The moving shaft of an air-driven pump, 19.9 mm in diameter, slides 21 mm twice a second through each end head and needs a bush that guides it without grease, under a side load of about 20 N from the moving frame's weight. The head has a 24 mm bore that widens to 28 mm at a shoulder; outward from that shoulder the room is 6 mm long, and a shaft seal needs the last 4 mm of it. Inward, a plate comes to a stop 9.9 mm from the shoulder and must not hit the bush, and the yearly need is 2,000.

No grease is allowed, so the bush is carbon-filled PTFE, which runs dry. It is turned with seat and bore in one chucking, to keep them concentric.

A 2 mm flange, 27.8 mm across, rests on the shoulder and leaves the seal its 4 mm. The shank reaches 9.5 mm inward, so the plate stops 0.4 mm short of it. Over the full 11.5 mm length, 20 N gives 20/(19.9 × 11.5) = 0.09 MPa, which is light.

The outside is 24.08 mm, a press fit in the 24 mm bore. Pressing closes the soft bush by about as much, so its bore is cut at 20.08 mm and ends near 20.0, with 0.1 mm of play on the shaft. Chamfers of 0.5 mm at the inner end help it in. Plain PTFE would not last: at a wear rate of some 5 × 10⁻⁴ mm³/Nm, 0.09 MPa and the 3,600 m of a day's running take off about 0.16 mm. The carbon filler cuts that a hundredfold or more. Wear is to be found in a life test.

CAD program (CadQuery, mm):

```python
"""Guide bush. z = 0 is its inner end and +Z points outward; the head's shoulder is at z = 9.5."""

import cadquery as cq

PLAY = 0.2
TIGHT = 0.08
EDGE = 0.5
SHAFT_D = 20
BUSH_D = 24
BUSH_L = 11.5
BUSH_FLANGE = 2
SEAL_BORE = 28

flange = (
    cq.Workplane("XY", origin=(0, 0, BUSH_L - BUSH_FLANGE))
    .circle((SEAL_BORE - PLAY) / 2)
    .extrude(BUSH_FLANGE)
)

bush = (
    cq.Workplane("XY")
    .circle((BUSH_D + TIGHT) / 2)
    .extrude(BUSH_L)
    .union(flange)
    .cut(cq.Workplane("XY").circle((SHAFT_D + TIGHT) / 2).extrude(BUSH_L))  # closes to size as it is pressed in
    .faces("<Z")
    .edges()
    .chamfer(EDGE)
)

result = bush
```
